Small worm drives in a robot hand need a bearing at the motor's end of the worm, to carry it sideways and take its thrust. There are ten in a hand, so 1,200 a year.

The neighbours, along the worm's axis from the motor's face:

- An aluminium wall, 0 to 3.1 mm, with a through bore of 7 mm. The cup goes in from the worm's side. In six of the ten drives, reliefs up to 0.7 mm deep cross the wall's face on that side, beside the bore. The thumb's swing drive has the least left: a strip from 0.6 mm on one side of the axis to 2.8 mm on the other.
- The motor's boss, 4 mm across, stands 0.6 mm into that bore. Its 3 mm shaft goes on into the worm and must not rub or carry thrust.
- The worm's hardened hub is 5 mm across, with a 0.15 mm chamfer at its flat end. Its thread starts 5.5 mm from the motor's face.

Thrust toward the motor reaches 170 N, mostly with the worm standing or creeping. It idles at 160 rpm. Grease is applied once.

One bronze turning does both jobs: a bore for the hub and a floor for its end.

The bore is 5.05 mm. The floor is 0.7 mm thick with a 3.4 mm hole, which clears the motor's shaft by 0.2 mm all round. Between that hole and the hub's chamfer 8.3 mm² are left, so 170 N press with 21 MPa. Phosphor bronze stands that in slow, greased running.

The thrust must not rest on the press fit. A flange, 8.2 mm across and 0.6 mm thick, lies on the worm's side of the wall and passes it on. On a whole face it has 14.3 mm² to bear on, and 170 N are 12 MPa. In the thumb's swing drive the reliefs leave about 4.4 mm², and 170 N press with nearly 40 MPa. That is still far below the 240 MPa at which 6061-T6 aluminium yields.

Under the flange the cup is 2.4 mm long. That leaves 0.7 mm of the bore free for the motor's boss. The outside is 0.02 mm over its seat.

Bore and floor are cut in one go from the flange's end, so the floor is square to the bore and the hub bears all round.

CAD program (build123d, mm):

```python
"""Worm cup."""

import math
from functools import cache
from typing import NamedTuple
from build123d import *

class Bush(NamedTuple):
    pin: float
    seat: float
    length: float  # under the flange
    flange_d: float
    flange: float


PRESS = 0.02
BUSH_PLAY = 0.05  # of a loose cup on the worm's hub; about 0.04 is left once it is pressed in
WORM_BUSH, CUP_FLOOR, CUP_HOLE = Bush(5, 7, 2.4, 8.2, 0.6), 0.7, 3.4  # a bronze cup; its floor takes a grasp's thrust, 170 N on 8 mm2


def joined(corners):
    """A face from corners (in, middle, out); the middle of a sharp corner is None."""
    edges = []
    for (start, middle, end), following in zip(corners, corners[1:] + corners[:1]):
        if middle is not None:
            edges.append(Edge.make_three_point_arc(start, middle, end))
        if (following[0] - end).length > 1e-6:
            edges.append(Edge.make_line(end, following[0]))
    face = Face(Wire(edges))
    return face if face.normal_at().Z > 0 else -face


def rounded(*points):
    """A polygon through (x, y) or (x, y, corner radius)."""
    corners = []
    for k, point in enumerate(points):
        here, radius = Vector(*point[:2]), point[2] if len(point) > 2 else 0
        back, on = ((Vector(*points[i % len(points)][:2]) - here).normalized() for i in (k - 1, k + 1))
        half = math.acos(back.dot(on)) / 2
        leg = radius / math.tan(half)
        corners.append((here + back * leg, here + (back + on).normalized() * (radius / math.sin(half) - radius) if radius else None, here + on * leg))
    return joined(corners)


def discs(diameter, *centres):
    return [Face(Wire.make_circle(diameter / 2, Plane((*centre, 0)))) for centre in centres]


def along(axis, sketch, start, end, mode=Mode.ADD):
    """Extrudes a sketch in the other two coordinates from start to end along "X", "Y" or "Z"."""
    plane = {"X": Plane.YZ.offset(start), "Y": Plane.XZ.offset(-start), "Z": Plane.XY.offset(start)}[axis]
    faces = [face for shape in (sketch if isinstance(sketch, list) else [sketch]) for face in shape.faces()]
    extrude([plane * face for face in faces], amount=end - start, dir=getattr(Axis, axis).direction, mode=mode)


def cut(axis, sketch, start, end):
    along(axis, sketch, start, end, Mode.SUBTRACT)


def turned(*profile, mode=Mode.ADD):
    """Revolves (radius, z) corners about Z."""
    revolve(Plane.XZ * rounded(*profile), Axis.Z, mode=mode)


@cache
def make_bush(bush):
    """The cup without its floor. The flange bears at z = 0; the worm's hub, against the floor, keeps the cup from creeping out."""
    bore, outside, flange, lead = (bush.pin + BUSH_PLAY) / 2, (bush.seat + PRESS) / 2, bush.flange_d / 2, 0.2
    with BuildPart() as part:
        turned((bore, -bush.length), (outside - lead, -bush.length), (outside, lead - bush.length), (outside, 0), (flange, 0), (flange, bush.flange), (bore, bush.flange))
    return part.part


@cache
def make_worm_cup():
    """The end of the worm's hub bears on its floor, and the motor's shaft passes through it.
    z = 0 lies 3.1 mm from the motor's face, and z runs toward the worm."""
    floor = -WORM_BUSH.length
    with BuildPart() as cup:
        add(make_bush(WORM_BUSH))
        along("Z", discs(WORM_BUSH.pin + 0.5, (0, 0)), floor, floor + CUP_FLOOR)
        cut("Z", discs(CUP_HOLE, (0, 0)), floor, 0)
    return cup.part


result = make_worm_cup()
```
